- A 9.8 kg battery hangs low between two cross tubes of a mobile robot; this part carries it.
- Battery: 256 × 166 mm for the lower 185 mm, then a 260 × 170 mm top, 25 mm high. It stands on 3 mm rubber pads and lifts out upward.
- The cross tubes' facing sides are 175 mm apart and span 201 to 226 mm above the floor.
- The part's underside must stay at least 60 mm above the floor.
- Width available between the side rails: 330 mm.
- Bumps: three times the battery's weight, about 290 N.
- 20 a year.

The tray is one blank of 1.9 mm steel with four walls folded up from a 266 × 175 mm base. No wall is joined to its neighbour, so the corners need no welding. Its underside sits 70 mm above the floor.

The two end walls rise 147 mm and overlap the cross tubes' faces by 16 mm, where they are welded. They taper from full width at 40 mm to 206 mm at the top. The side walls only stop the battery sliding, so they are 40 mm high. The gap round the battery's lower body is about 3 mm.

A 160 × 75 mm window in each end wall saves about 0.35 kg in all. The narrowest strips beside the windows total some 280 mm², so 290 N gives about 1 MPa of pull. The floor works harder, in bending: taken as a plain strip 266 mm wide over the 175 mm span, with no help from the side walls, it carries 290 × 175 / 8 = 6300 N mm on a section modulus of 160 mm³, or about 40 MPa. Soft sheet steel yields at 140 MPa or more. Stiffness in handling and welding sets the gauge, not strength.

CAD program (OpenSCAD, mm):

```openscad
// Battery tray. Its origin is the middle of its underside, 70 above the floor; z points up, and the end walls face along y.

$fn = 96;

STOUT = 1.9;
SEAM = 0.6;  // least setback of a flange at an open corner (here the sheet's thickness asks for more)
RELIEF = 1;  // how far a bend stops short of a corner
WELD_Z = 217;
TRAY_L = 175;
TRAY_W = 266;
TRAY_Z = 70;

x = TRAY_W / 2;
y = TRAY_L / 2;
lip = 40;
high = WELD_Z - TRAY_Z;

setback = 2 * STOUT;                // outer radius of a bend; the inner one is STOUT
seam = max(STOUT + 0.15, SEAM);     // setback at the open corners
eps = 0.01;

module rounded(width, length, radius) {
    offset(r = radius)
        square([width - 2 * radius, length - 2 * radius], center = true);
}

// A quarter bend from the floor up into a wall, centred on its axis, with short tabs into both flats.
module bend(length) {
    step = 360 / $fn;
    linear_extrude(length, center = true)
        polygon(concat(
            [[-eps, -setback]],
            [for (a = [-90 : step : 0]) setback * [cos(a), sin(a)]],
            [[setback, eps], [STOUT, eps]],
            [for (a = [0 : -step : -90]) STOUT * [cos(a), sin(a)]],
            [[-eps, -STOUT]]
        ));
}

module floor_plate() {
    translate([setback - x, setback - y, 0])
        cube([2 * (x - setback), 2 * (y - setback), STOUT]);
}

module end_wall() {
    translate([0, y, 0])
        rotate([90, 0, 0])
            linear_extrude(STOUT)
                difference() {
                    intersection() {
                        polygon([
                            [-x, 0], [x, 0], [x, lip],
                            [x - 30, high], [30 - x, high], [-x, lip]
                        ]);
                        translate([seam - x, setback])
                            square([2 * (x - seam), high]);
                    }
                    translate([0, high / 2])
                        rounded(160, 75, 15);
                }
    translate([0, y - setback, setback])
        rotate([90, 0, 90])
            bend(2 * (x - setback - RELIEF));
}

module side_wall() {
    translate([x - STOUT, seam - y, setback])
        cube([STOUT, 2 * (y - seam), lip - setback]);
    translate([x - setback, 0, setback])
        rotate([90, 0, 0])
            bend(2 * (y - setback - RELIEF));
}

union() {
    floor_plate();
    for (turn = [0, 180])
        rotate([0, 0, turn]) {
            end_wall();
            side_wall();
        }
}
```
